Upper half of a folding quadcopter arm, which holds a motor. One design must serve all four corners. Datum: fold axis, ground z 0, motor on +x, mm.

- Post 3.5 diameter; fixed lug above at z 15.6, with a 4.8 boss in it.
- Lower half meets it at z 12.7. It brings a hook, 3.4 wide, outer face x 21.8, barb underside z 15.9, and a 1.1 hole at x 7.2. Its floor round the post lies at z 12.4, and the stops at both ends of the swing act on it, not on the upper half.
- Motor: 6 diameter, 15 long, axis x 17, top z 19.1, runs warm. Rotor underside z 20.8.
- Two 0.55 leads leave upward at the root, toward the body through the 132° swing.
- A sprung nose, at rest 4.5 from the fold axis, bears at 192° from the arm when open and 60° when folded; mirrored on two corners. It must hold the arm at both ends.
- 0.34 N m about the fold axis; crashes.
- 800,000 a year; no side cores.

Crashes and a sliding joint point to nylon, here with 0.9 mm walls. The arm is a hollow shell open at z 12.7, so motor and leads go in from below and the mould opens straight.

Four ribs with a 5.9 mm bore grip the 6 mm can, and a lip with a 5 mm hole sets its height. Four windows, 3.6 mm wide, cool the can. The mould's halves shut on each other there, which saves side cores. A loop at the pod's end takes the hook, and a 1.0 mm peg takes the hole.

The nose rubs on a track of 4.8 mm radius round the root. Ridges stand at 180° and at ±72°, each 12° short of a rest position. Their ramps press the arm on its stop. Having a folded ridge on either side makes the arm fit left and right.

For the same reason there are two lead slots, at ±135°. Each is 1.05 mm wide, spans 44° between the centres of its round ends and has a chamfered rim to spare the leads.

The part in FreeCAD (millimetres):

```python
"""Arm."""

import math
import FreeCAD as App
import Part
from FreeCAD import Vector

ARM = 17  # pivot to motor
FOLD = 132
SEAM = 12.7  # shells, arms and pods all part at this height
ARM_WALL = 0.9
ROOT = 0.3  # how far a rib or boss is sunk into the wall that carries it
SHELL_DRAFT = 1.5
RIB_DRAFT = 0.6
SHUT_OFF = 3
LUG_UNDER = 15.6
LOW_LUG_TOP = 8.9
POST_D = 3.5
POST_PLAY = 0.2
TRACK_R, TRACK_H, TRACK_LEAN = 4.8, 1.3, 4  # track and ridges lean as the bent finger does, so that it bears on a face
RIDGE_LAND = 1
RAMP = 40
CLICK = 12  # degrees from a ridge to the stop
RIDGES = [(180, 5.1), (180 + 2 * CLICK - FOLD, 5), (FOLD - 2 * CLICK - 180, 5)]  # (angle, crest's radius): open, folded left, folded right
END_PLAY = 0.1
ARM_TOP, ARM_UNDER = LUG_UNDER - END_PLAY, LOW_LUG_TOP + END_PLAY
ROOT_R, SLEEVE_R = 4.45, 2.4
ROOT_FLOOR = 3.4  # height of the lower half's floor above ARM_UNDER, round the post; the sleeve reaches down to it
BEAM = [(1, 3.75), (15, 2.55)]  # (x, half width)
BEAM_CHAMFER = 0.7
LEAD_SLOT_AT, LEAD_SLOT_SPAN, LEAD_SLOT_W, LEAD_SLOT_EDGE = 135, 44, 1.05, 0.2
LEAD_R = (SLEEVE_R + ROOT_R - ARM_WALL) / 2
ARM_PEG_X, ARM_PEG_D, ARM_PEG_L, ARM_BOSS_D = 7.2, 1.0, 1.6, 2.6
POD_R, POD_TOP = 4.8, 20
POD_HEAD = [(POD_R, SEAM), (4.62, 16.5), (4.25, POD_TOP)]  # (radius, z)
LIP_R, POD_EDGE = 2.5, 0.4
WINDOW_W, WINDOW_IN, WINDOW_Z = 3.6, 3.75, 16.9
LOOP_W, LOOP_OUT, LOOP_Z = 5.4, 5.9, (13.6, 15.8)
HOOK_PLAY = 0.1
HOOK_X = ARM + POD_R + 0.02
MOTOR_D = 6
MOTOR_TOP = POD_TOP - ARM_WALL
MOTOR_PRESS = 0.1
O, Z = Vector(0, 0, 0), Vector(0, 0, 1)


def tan(degrees):
    return math.tan(math.radians(degrees))


def polar(radius, degrees, z=0):
    return Vector(radius * math.cos(math.radians(degrees)), radius * math.sin(math.radians(degrees)), z)


def polygon(points):
    return Part.makePolygon(points + points[:1])


def arc_slot(radius, middle, span, width, z):
    """The plan of a round-ended slot along an arc about z."""
    a, b = middle - span / 2, middle + span / 2
    inner, outer = radius - width / 2, radius + width / 2
    arcs = [
        Part.Arc(polar(outer, a, z), polar(outer, middle, z), polar(outer, b, z)),
        Part.Arc(polar(outer, b, z), polar(radius, b, z) + polar(width / 2, b + 90), polar(inner, b, z)),
        Part.Arc(polar(inner, b, z), polar(inner, middle, z), polar(inner, a, z)),
        Part.Arc(polar(inner, a, z), polar(radius, a, z) + polar(width / 2, a - 90), polar(outer, a, z)),
    ]
    return Part.Face(Part.Wire([arc.toShape() for arc in arcs]))


def rib(x, y, length, width, start, end, angle=0, draft=RIB_DRAFT):
    """A rib that thins from its root at z = start to length x width at z = end."""
    grow = 2 * abs(end - start) * tan(draft)
    outlines = []
    for z, more in ((start, grow), (end, 0)):
        a, b = (length + more) / 2, (width + more) / 2
        outlines.append(polygon([Vector(-a, -b, z), Vector(a, -b, z), Vector(a, b, z), Vector(-a, b, z)]))
    return Part.makeLoft(outlines, True, True).rotated(O, Z, angle).translated(Vector(x, y, 0))


def pin(x, y, d, start, end):
    """A round boss or core pin that thins from its root at z = start to d at z = end."""
    height = abs(end - start)
    return Part.makeCone(d / 2 + height * tan(RIB_DRAFT), d / 2, height, Vector(x, y, start), Vector(0, 0, end - start))


def tooth(crest, land, base, z, inset=0.0):
    """The plan of a detent's ridge, from its crest at x = crest along both ramps to x = base, with all sides moved in by inset."""
    points = []
    for x, way in ((crest - inset, -1), (crest - inset, 1), (base + inset, 1), (base + inset, -1)):
        half = land / 2 + (crest - x) / tan(RAMP) - inset / math.sin(math.radians(RAMP))
        points.append(Vector(x, way * half, z))
    return polygon(points)


def beam(top, wall=0.0):
    """The arm's beam from the seam to z = top; with wall, the room in it."""
    low, top, edge = SEAM - bool(wall), top - wall, BEAM_CHAMFER - 0.55 * wall
    (x, half), (end_x, end_half) = BEAM
    foot = half - wall - (low - SEAM) * tan(SHELL_DRAFT)
    knee = half - wall - (top - SEAM - edge) * tan(SHELL_DRAFT)
    side = [(foot, low), (knee, top - edge), (knee - edge, top)]
    face = Part.Face(polygon([Vector(x, y, z) for y, z in side + [(-y, z) for y, z in side[::-1]]]))
    # each slanted bar gives one flank
    left = face.extrude(Vector(end_x - x, end_half - half, 0))
    right = face.extrude(Vector(end_x - x, half - end_half, 0))
    return left.common(right)


def pod_head(wall=0.0):
    """The pod above the seam, about the motor's axis; with wall, the room in it."""
    start, middle = [Vector(r - wall, 0, z) for r, z in POD_HEAD[:2]]
    end = Vector(POD_HEAD[2][0] - 0.85 * wall, 0, POD_TOP - wall)
    low = SEAM - bool(wall)
    curves = [Part.Arc(start, middle, end)]
    if not wall:
        # round the top edge
        side = Part.Circle(start, middle, end)
        c, radius = side.Center, side.Radius
        z = POD_TOP - POD_EDGE
        centre = Vector(c.x + math.sqrt((radius - POD_EDGE) ** 2 - (z - c.z) ** 2), 0, z)
        out = (centre - c).normalize()
        touch = c + out * radius
        end = centre + Vector(0, 0, POD_EDGE)
        curves = [
            Part.Arc(start, middle, touch),
            Part.Arc(touch, centre + (out + Z).normalize() * POD_EDGE, end),
        ]
    corners = [end, Vector(0, 0, end.z), Vector(0, 0, low)]
    if wall:
        corners.append(Vector(start.x, 0, low))
    corners.append(start)
    profile = Part.Wire([curve.toShape() for curve in curves] + Part.makePolygon(corners).Edges)
    return Part.Face(profile).revolve(O, Z, 360).rotated(O, Z, 20).translated(Vector(ARM, 0, 0))


def motor_ribs(body, mouth, far, bore):
    """Four ribs between the pod's wall and the motor, with a lead-in at the seam."""
    lead = 0.8
    ribs = [rib(ARM, 0, 2 * POD_R, ARM_WALL, far, mouth, angle) for angle in (45, 135)]
    cone = Part.makeCone(bore / 2 + 0.4, bore / 2, lead, Vector(ARM, 0, mouth))
    cylinder = Part.makeCylinder(bore / 2, far - mouth - lead, Vector(ARM, 0, mouth + lead))
    return ribs[0].fuse(ribs[1]).common(body).cut(cone.fuse(cylinder))


def window_cone():
    """Where the mould's halves meet in the pod's windows."""
    top = POD_TOP + 1
    profile = polygon([
        Vector(0, 0, SEAM),
        Vector(WINDOW_IN, 0, SEAM),
        Vector(WINDOW_IN, 0, WINDOW_Z),
        Vector(WINDOW_IN - (top - WINDOW_Z) * tan(SHUT_OFF), 0, top),
        Vector(0, 0, top),
    ])
    return Part.Face(profile).revolve(O, Z, 360).rotated(O, Z, 45).translated(Vector(ARM, 0, 0))


def window_cross(start, end):
    """The plan of the four windows from z = start to z = end."""
    along = Part.makeBox(2 * POD_R, WINDOW_W, end - start, Vector(ARM - POD_R, -WINDOW_W / 2, start))
    across = Part.makeBox(WINDOW_W, 2 * POD_R, end - start, Vector(ARM - WINDOW_W / 2, -POD_R, start))
    return along.fuse(across).removeSplitter()


# the loop that takes the cover's hook
loop_h = LOOP_Z[1] - LOOP_Z[0]
loop = Part.makeCylinder(LOOP_OUT, loop_h, Vector(ARM, 0, LOOP_Z[0])).rotated(Vector(ARM, 0, 0), Z, 180)
loop = loop.common(Part.makeBox(LOOP_OUT + 1, LOOP_W, loop_h, Vector(ARM, -LOOP_W / 2, LOOP_Z[0])))

arm = beam(ARM_TOP).fuse([
    pod_head(),
    Part.makeCylinder(ROOT_R, ARM_TOP - SEAM, Vector(0, 0, SEAM)),
    loop,
]).removeSplitter()
arm = arm.cut(beam(ARM_TOP, ARM_WALL))
arm = arm.cut(pod_head(ARM_WALL))
arm = arm.cut(Part.makeCylinder(ROOT_R - ARM_WALL, ARM_TOP - ARM_WALL - SEAM, Vector(0, 0, SEAM)))
arm = arm.cut(Part.makeBox(2, WINDOW_W, WINDOW_Z + 0.5 - SEAM, Vector(HOOK_X + HOOK_PLAY - 2, -WINDOW_W / 2, SEAM)))
arm = arm.removeSplitter()

# root: sleeve, lead slots, the detent's track and ridges
arm = arm.fuse(pin(0, 0, 2 * SLEEVE_R, ARM_TOP - 0.2, ARM_UNDER + ROOT_FLOOR))
arm = arm.cut(pin(0, 0, POST_D + POST_PLAY - 0.1, ARM_UNDER, ARM_TOP + 0.1))
for at in (-LEAD_SLOT_AT, LEAD_SLOT_AT):
    slot = arc_slot(LEAD_R, at, LEAD_SLOT_SPAN, LEAD_SLOT_W, ARM_TOP)
    arm = arm.cut(slot.extrude(Vector(0, 0, -ARM_WALL - 0.1)))
arm = arm.removeSplitter()
slot_edges = [
    e for e in arm.Edges
    if e.CenterOfMass.x < 0
    and all(abs(v.Z - ARM_TOP) < 0.01 and abs(math.hypot(v.X, v.Y) - LEAD_R) < LEAD_SLOT_W * 0.6 for v in e.Vertexes)
]
arm = arm.makeChamfer(LEAD_SLOT_EDGE, slot_edges)

lean = TRACK_H * tan(TRACK_LEAN)
track_foot = Vector(0, 0, ARM_TOP - TRACK_H)
track = Part.makeCone(TRACK_R - lean, TRACK_R, TRACK_H, track_foot, Z, 360 - 2 * RIDGES[1][0])
track = track.rotated(O, Z, RIDGES[1][0]).cut(Part.makeCylinder(ROOT_R - ROOT, TRACK_H, track_foot))
arm = arm.fuse(track).removeSplitter()
for angle, crest in RIDGES:
    base = ROOT_R - 1.5 * ROOT
    ridge = Part.makeLoft([
        tooth(crest, RIDGE_LAND, base, ARM_TOP),
        tooth(crest, RIDGE_LAND, base, ARM_TOP - TRACK_H, lean),
    ], True, True)
    arm = arm.fuse(ridge.rotated(O, Z, angle)).removeSplitter()
arm = arm.fuse(pin(ARM_PEG_X, 0, ARM_BOSS_D - 0.6, ARM_TOP - 0.5, SEAM))
arm = arm.fuse(Part.makeCone(ARM_PEG_D / 2 - 0.08, ARM_PEG_D / 2, ARM_PEG_L, Vector(ARM_PEG_X, 0, SEAM - ARM_PEG_L)))

# pod: motor seat, lip, four windows
arm = arm.fuse(motor_ribs(pod_head(ARM_WALL / 2), SEAM + 0.3, MOTOR_TOP + 0.2, MOTOR_D - MOTOR_PRESS).Solids)
arm = arm.removeSplitter()
arm = arm.cut(Part.makeCylinder(LIP_R, 2, Vector(ARM, 0, POD_TOP - 2)))
# from above outside, from below inside
arm = arm.cut(window_cross(WINDOW_Z, POD_TOP).cut(window_cone()))
arm = arm.cut(window_cross(ARM_TOP - 0.5, MOTOR_TOP).common(window_cone()))

result = arm.removeSplitter()
Part.show(result)
```
